On top of a mower stands a pod that houses an antenna and a motor. Below its rim a gap is left to the shell. Close this gap against rain and grass with one part that goes all round. Heights are above the shell's flat top, y forward from the pod's rear edge.

- On the shell: a locating ridge 4 mm high, 95.6 wide outside, from y 15.2 to 158.8, rear corners 14.8 and front corners 24.8. The part stands round it and is bonded down.
- The pod's inner face at its rim: 127 wide at the rear (y 2.5) and 123 at the front (y 184.5), with corners of 17.5 at the rear and 23.5 at the front. Above the rim this face leans in, by 4° at the sides, 6° at the rear and 2° at the front. The rim slopes from height 25 at the rear to 19 at the front.
- Separate posts carry the pod.
- Years of sun and frost. 3,000 a year.

No load passes through this part, but it must fill a sloping gap between two mouldings that never match exactly. EPDM rubber gives way where they differ, and lasts outdoors.

It is a ring wall, 106 mm wide and 154 mm long at the foot. The opening slips over the ridge with 0.2 mm of room. Five shallow pleats, 2.5 mm deep, run round the outside over a height of 25 mm, so the mould's halves part sideways and a plug draws upward.

A flange 2 mm thick reaches out at the top, from height 25 to 27. Its edge is 0.3 mm larger all round than the pod's inner face at the rim, so it presses on that face and seals it. Toward the front the flange sits up to 8 mm above the rim, where the face has leaned in, and the squeeze at the sides grows to 0.9 mm; the thin rubber bends to suit. The flange stays level, and the slope of the rim is covered by the wall below it.

The model, in CadQuery:

```python
"""Pod neck. The shell's flat top is at z = 241, the pod's rear edge at y = 70."""

import math
import cadquery as cq

SKIN = 2.5
HUMP_Z = 241
# right-hand corners of the symmetric outlines: x, y, radius
POD_PLAN = [(66, 70, 20), (64, 257, 26)]
NECK_PLAN, NECK_TOP = [(53, 80, 20), (53, 234, 30)], 268


def outline(inset, z):
    """The neck's closed line at height z, each corner rounded to its radius, moved in by inset."""
    (x, y0, r0), (_, y1, r1) = NECK_PLAN
    x, y0, y1 = x - inset, y0 + inset, y1 - inset
    r0, r1 = r0 - inset, r1 - inset
    return (
        cq.Workplane("XY", origin=(0, 0, z))
        .moveTo(x, y0 + r0)
        .lineTo(x, y1 - r1)
        .tangentArcPoint((x - r1, y1), relative=False)
        .lineTo(-x + r1, y1)
        .tangentArcPoint((-x, y1 - r1), relative=False)
        .lineTo(-x, y0 + r0)
        .tangentArcPoint((-x + r0, y0), relative=False)
        .lineTo(x - r0, y0)
        .tangentArcPoint((x, y0 + r0), relative=False)
        .close()
        .val()
    )


pleats, depth = 5, 2.5
step = (NECK_TOP - HUMP_Z - 2) / (2 * pleats)
bellows = cq.Solid.makeLoft(
    [outline(depth * (k % 2), HUMP_Z + k * step) for k in range(2 * pleats + 1)], True
)

# seals the pod from below
(rear_x, rear_y, rear_r), (front_x, front_y, front_r) = POD_PLAN
inset = SKIN - 0.3
flange = (
    cq.Workplane("XY", origin=(0, 0, NECK_TOP - 2))
    .polyline([(rear_x, rear_y), (front_x, front_y), (-front_x, front_y), (-rear_x, rear_y)])
    .close()
    .offset2D(-inset)
    .extrude(2)
    .edges("|Z and <Y")
    .fillet(rear_r - inset)
    .edges("|Z and >Y")
    .fillet(front_r - inset)
)

# the opening widens by half a degree towards the top
lean = (NECK_TOP - HUMP_Z) * math.tan(math.radians(0.5))
opening = cq.Solid.makeLoft([outline(5, HUMP_Z), outline(5 - lean, NECK_TOP)], True)

neck = cq.Workplane(obj=bellows).union(flange).cut(cq.Workplane(obj=opening))

result = neck
```
